Two shower doors meet in the middle above a flat-topped sill. Their bottom seals stop short of the meeting line, and water running down the upright seals there would escape. This small piece closes the opening.

- The sill's flat top is 10 mm wide and may not be drilled.
- The bottom seals leave a gap of 46 mm, centred on the meeting line.
- The upright seals end 5 mm above the sill. They are about 8 mm wide where they meet, centred 3 mm to the shower side of the sill's middle.
- The doors swing over it both ways and rise as they open.
- Water that lands on it must run back into the shower.
- Warm water, soap, and now and then a foot.
- 20,000 a year.

It has to fill the opening without ever touching a door. A length of 45 mm leaves 0.5 mm to each bottom seal, and a height of 4.5 mm leaves 0.5 mm under the upright ones. Since the doors rise as they open, the gap only grows.

The base is 10 mm wide, the full flat of the sill. The top is a ridge 4 mm wide, set toward the outside. From it a slope falls 4.5 mm over 5 mm toward the shower. Most of the upright seals' width stands inward of the ridge, so their drips run inward.

It is injection moulded in ABS, which stands soap and warm water. The inside is hollow from below, with a 1.4 mm top, so it cools without sinks. All faces lean enough to leave the mould. The hollow is 42.2 mm long at its mouth and 41.2 mm at its roof; a roof of 42.6 mm would trap the core by 0.2 mm at each end, and leave the end walls only 0.9 mm at their thinnest instead of 1.4 mm. The rim of the hollow gives silicone a foot to hold on the sill.

CAD program (CadQuery, mm):

```python
"""Centre block. It fills the gap between the two sweeps, and its slope sends what runs down the seals back into the tray."""

import cadquery as cq

WALL = 1.4
SILL_W = 18
SILL_R = 4
BLOCK_L, BLOCK_W, BLOCK_H, BLOCK_RIDGE = 45, SILL_W - 2 * SILL_R, 4.5, (44, 4)  # on the threshold, under the meeting seals


def block_solid(t):
    """The block's outside at t = 0, and its hollow at t = WALL; the wall under the slope thins to 1 mm by the ridge."""
    length, width = BLOCK_RIDGE
    return (
        cq.Workplane("XY")
        .rect(BLOCK_L - 2 * t, BLOCK_W - 3 * t)
        .workplane(offset=BLOCK_H - t)
        .center(0, (width - BLOCK_W) / 2 + 1 + t / 2)
        .rect(length - 2 * t, width - t)  # shorter than the mouth, so that the core comes out
        .loft()
    )


block = block_solid(0).cut(block_solid(WALL))

result = block
```
